A tensioner pushes a crawler's idler forward through a yoke with two equal arms. Design the arm. Datum: the idler's axle and the track's middle.

At the rear the arm is welded to a cross plate, 110 wide and 70 high, whose front face is 197 mm behind the axle and whose centre is 23 above it. At the front it meets a slide block. The block has an upright seat facing inward, 49.5 from the middle, and a step facing back, 50 behind the axle and 7 deep, from 42.5 to 49.5 from the middle. Two M12 screws come through the block from outside, 72 behind the axle and 16 above and below it, and reach inward to 34.5 from the middle.

The idler's hub has a radius of 42 round the axle. With the springs at their stop the two arms share 40 kN. Mud and stones all round. Allow for 800 pieces a year.

Thrust should go from plate to block by contact and leave the screws only to hold. The arm's square front end therefore bears on the block's step, 8 mm clear of the hub.

It is plasma-cut from 15 mm S355. That thickness fills the space from the block's seat to the screws' tips, so each M12 thread is used over its full 15 mm and no nut is needed beside the wheel.

The arm is 64 mm high, which leaves 3 mm above and below on the cross plate for the weld. It runs level for 60 mm at the front, then slopes up to meet the plate 23 mm higher. That offset bends it. At the screw holes, 20 kN gives 33 MPa of thrust and 20 kN × 23 mm / 7,200 mm³ = 64 MPa of bending, together about 97 MPa. The step takes only the outer 7 mm of the arm's end, so the thrust also acts 4 mm outside the middle of its thickness. If the block's seat took none of that, it would add 20 kN × 4 mm / 1,500 mm³ = 53 MPa. The total of 150 MPa is still well under the 355 MPa at which S355 yields.

The two holes are drilled and tapped in a jig after cutting.

The part in FreeCAD (millimetres):

```python
"""Yoke arm. The origin is on the idler's axle, with x forward and y up; z = 0 is the right arm's inner face, 34.5 from the track's middle.

YOKE_X counts from the sprocket's axle, AXIS_Z and TENSION_Z from the floor.
"""

import FreeCAD as App
import Part
from FreeCAD import Vector

SIDES = (-1, 1)
LINKS, PITCH, TEETH = 42, 72, 13
WHEELBASE = (LINKS - TEETH) * PITCH / 2
AXIS_Z = 186
BLOCK_STEP_X = -50
ARM_T = 15
ARM_H = 64
ARM_KNEE = -110
ARM_SCREW_X = -72
ARM_SCREWS = 32
TENSION_Z = 209
YOKE_X = 827
YOKE_T = 20
ARM_HOLES = [(ARM_SCREW_X, side * ARM_SCREWS / 2) for side in SIDES]

rear, rise, half = YOKE_X + YOKE_T - WHEELBASE, TENSION_Z - AXIS_Z, ARM_H / 2
points = [
    Vector(rear, rise - half, 0),
    Vector(ARM_KNEE, -half, 0),
    Vector(BLOCK_STEP_X, -half, 0),
    Vector(BLOCK_STEP_X, half, 0),
    Vector(ARM_KNEE, half, 0),
    Vector(rear, rise + half, 0),
]
arm = Part.Face(Part.makePolygon(points + points[:1])).extrude(Vector(0, 0, ARM_T))
for x, y in ARM_HOLES:
    arm = arm.cut(Part.makeCylinder(12 / 2, ARM_T + 2, Vector(x, y, -1)))

result = arm
Part.show(result)
```
